- Holds a locking solenoid over the ratchet that brakes a robot's wrist joint.
- Datum: joint axis x = y = 0; z = 0 at the housing's deck.
- Supports: two M3 studs at (−25.8, ±25.8), seats at z = 3. Pillars for a circuit board stand on the part at the same points.
- Solenoid: axis at x = −24, can 12 mm across, threaded nose M8 × 0.75, 4 mm long. The nose guides the locking pin and should end 1 mm above the ratchet.
- Ratchet: 25 mm radius, top at z = 1.
- Keep out of the spinning parts within 15.5 mm of the axis, and inside the housing's 41.2 mm radius.
- When the pin catches a tooth it takes up to 640 N along y at z = 0 (estimate).
- 3,000 a year.

The pin's blow decides the thickness. It acts 4.5 mm below the middle of a 3 mm plate: 640 × 4.5 = 2,900 N mm, shared by the two halves of the span. At the threaded hole 7 mm of width is left, so the stress is 1,440 / 10.5 ≈ 140 MPa, under the 205 MPa at which 304 yields. A 2 mm plate would see about 270 MPa and bend.

Three millimetres also sets the height. The solenoid's shoulder rests on top at z = 6, and its 4 mm nose ends at z = 2, 1 mm over the ratchet. The M8 × 0.75 thread gets four turns, so no nut takes up room below.

The outline is a bar 8 mm wide between the studs, with a round boss of 15 mm for the solenoid. The boss stays 1 mm outside the spinning parts' limit, and the bar's ends 0.7 mm inside the housing. It is laser cut flat, then drilled and tapped.

The model, in FreeCAD:

```python
"""Small solenoid bridge. Here z = 0 is its underside, which lies 3 mm above the housing's deck."""

import math
import FreeCAD as App
import Part
from FreeCAD import Vector

CLEARANCE = {3: 3.4, 4: 4.5, 6: 6.6, 10: 11}  # ISO 273 medium
post_r = 36.5
solenoid_x = -24
bridge_t = 3
NOSE_D = 8
BRIDGE_W = 8
BRIDGE_BOSS_R = 7.5


def cos(degrees):
    return math.cos(math.radians(degrees))


post = post_r * cos(45)
left, right = -post - BRIDGE_W / 2, -post + BRIDGE_W / 2
# where the boss meets the sides of the bar
left_y = math.sqrt(BRIDGE_BOSS_R**2 - (left - solenoid_x)**2)
right_y = math.sqrt(BRIDGE_BOSS_R**2 - (right - solenoid_x)**2)


def line(a, b):
    return Part.LineSegment(Vector(*a), Vector(*b)).toShape()


def arc(a, b, c):
    return Part.Arc(Vector(*a), Vector(*b), Vector(*c)).toShape()


outline = Part.Wire([
    line((right, -post), (right, -right_y)),
    arc((right, -right_y), (solenoid_x + BRIDGE_BOSS_R, 0), (right, right_y)),
    line((right, right_y), (right, post)),
    arc((right, post), (-post, post + BRIDGE_W / 2), (left, post)),
    line((left, post), (left, left_y)),
    arc((left, left_y), (solenoid_x - BRIDGE_BOSS_R, 0), (left, -left_y)),
    line((left, -left_y), (left, -post)),
    arc((left, -post), (-post, -post - BRIDGE_W / 2), (right, -post)),
])
bridge = Part.Face(outline).extrude(Vector(0, 0, bridge_t))

holes = [
    Part.makeCylinder(r, bridge_t + 2, Vector(x, y, -1))
    for x, y, r in (
        (-post, post, CLEARANCE[3] / 2),
        (-post, -post, CLEARANCE[3] / 2),
        (solenoid_x, 0, NOSE_D / 2),
    )
]

result = bridge.cut(holes)
Part.show(result)
```
